- Takes the pull of a lift actuator into the tilting carrier of a spray boom.
- Datum: x from the machine's middle, y ahead of the carrier's hinge.
- The actuator's fork is welded on at x = 0 and faces the hinge. Its back is 28 mm wide and 25 mm high, at y = 280; its pin lies 30 mm nearer the hinge.
- A short stub, 30 mm square and centred on x = -15, runs ahead from y = 310 to the carrier's front tube.
- The right arm's inner face is at x = 300.
- Pull or push: 2.0 kN peak, up to 63% of it square to the carrier's plane.
- Wet, hosed down; all neighbours are stainless steel.
- 50 a year.

The fork sits almost in line with the stub, so the pull along the carrier goes straight ahead into the front tube. The part square to it also twists this piece: the pin is 45 mm from its middle, and 1.26 kN there makes at most 57 N m.

A closed tube is the right section for that. In 30 x 30 x 2 mm stainless the twist gives about 18 MPa of shear, and bending between stub and arm about 15 MPa. Its 30 mm depth fills the space between fork and stub, and its face takes the fork's 25 mm back.

The tube is 330 mm long, from the stub's far side at x = -30 to the right arm. The arm's end steadies the stub against turning. I do not carry it on to the left arm, as the load lies beside the stub and would gain little. Two square saw cuts and a cap finish it.

The cap is stainless, 28 x 28 x 1.5 mm, welded all round over the end at x = -30. Hosing drives water and spray residue into an open end, and the arm shuts the other one, so they would collect there. The cap laps 1 mm on to the tube's 2 mm wall and leaves the outer 1 mm for the weld. It stands 1.5 mm out past the stub's side, which makes the whole piece 331.5 mm long.

The model, in CadQuery:

```python
"""Carrier cross, with its cap. The origin is the middle of the tube's free end, under the cap, at x = -30, y = 295 in the brief; x runs to the right arm."""

import cadquery as cq

FRAME_TUBE = (30, 3, 4)
CARRIER_TUBE = (30, 2, 3)
TUBE = FRAME_TUBE[0]
TUBE_CAP = (28, 1.5, 2)  # size, thickness, corner radius: welded all round over the free end
ARM_X = 315


def rounded_bar(size, corner, length):
    return cq.Workplane("YZ").rect(size, size).extrude(length).edges("|X").fillet(corner)


def tube(size, wall, corner, length):
    return rounded_bar(size, corner, length).cut(rounded_bar(size - 2 * wall, corner - wall, length))


CARRIER_CROSS_L = ARM_X + TUBE / 2

cross = tube(*CARRIER_TUBE, CARRIER_CROSS_L)
size, thickness, corner = TUBE_CAP
cap = rounded_bar(size, corner, -thickness)  # the cap keeps water and spray residue out

result = cross.union(cap)
```
